- A holding point for one side of a swath plate, which some customers add behind a mower's main tube.
- The tube is mild steel, 50 mm wide and 60 mm high, with 9 mm corner radii. The ear goes on its rear face. The tube is straight from the lug to 5 mm short of the ear's middle; from there on it bends toward the front, with a radius of 170 mm at its middle line.
- Datum: the tube's underside. The customer's clamp grips above the tube's top, with a jaw 25 mm wide and 20 mm deep.
- Nothing may stand more than 35 mm above the tube.
- The plate's other side is held in a lug 135 mm away along the tube.
- Allow 200 N of grass drag at the ear's top, square to its face.
- Wet grass, dirt, vibration.
- 10 a year.

A clamp needs only a plain tongue, so this is a flat piece of 5 mm mild steel, laser-cut, welded to the tube and painted with it.

It is 36 mm wide and 80 mm long. Set 12 mm above the tube's underside, it lies on the flat of the rear face for 39 mm, enough for a weld down each side, and stands 32 mm above the tube. Even 20 mm above the tube it is still about 34 mm wide, more than the jaw. The ear's edge away from the lug reaches 23 mm into the tube's bend and stands 1.4 mm off it there, so the weld down that side must be laid 1.4 mm larger, to fill the gap.

The 200 N act 41 mm above the end of the flat, where the tube's corner curves away. That makes 8.2 N m and 55 MPa in the 36 × 5 section. The top is rounded with a 17 mm radius, so grass slides off and nobody meets a sharp corner.

The part in CadQuery (millimetres):

```python
"""Plate ear. y is up from its lower end, which lies 12 above the tube's underside; the face at z = EAR_T goes against the tube."""

import cadquery as cq

EAR_W = 36
EAR_L = 80
EAR_T = 5


ear = (
    cq.Workplane("XY")
    .box(EAR_W, EAR_L, EAR_T, centered=(True, False, False))
    .edges("|Z and <Y")
    .fillet(2)
    .edges("|Z and >Y")
    .fillet(EAR_W / 2 - 1)
)

result = ear
```
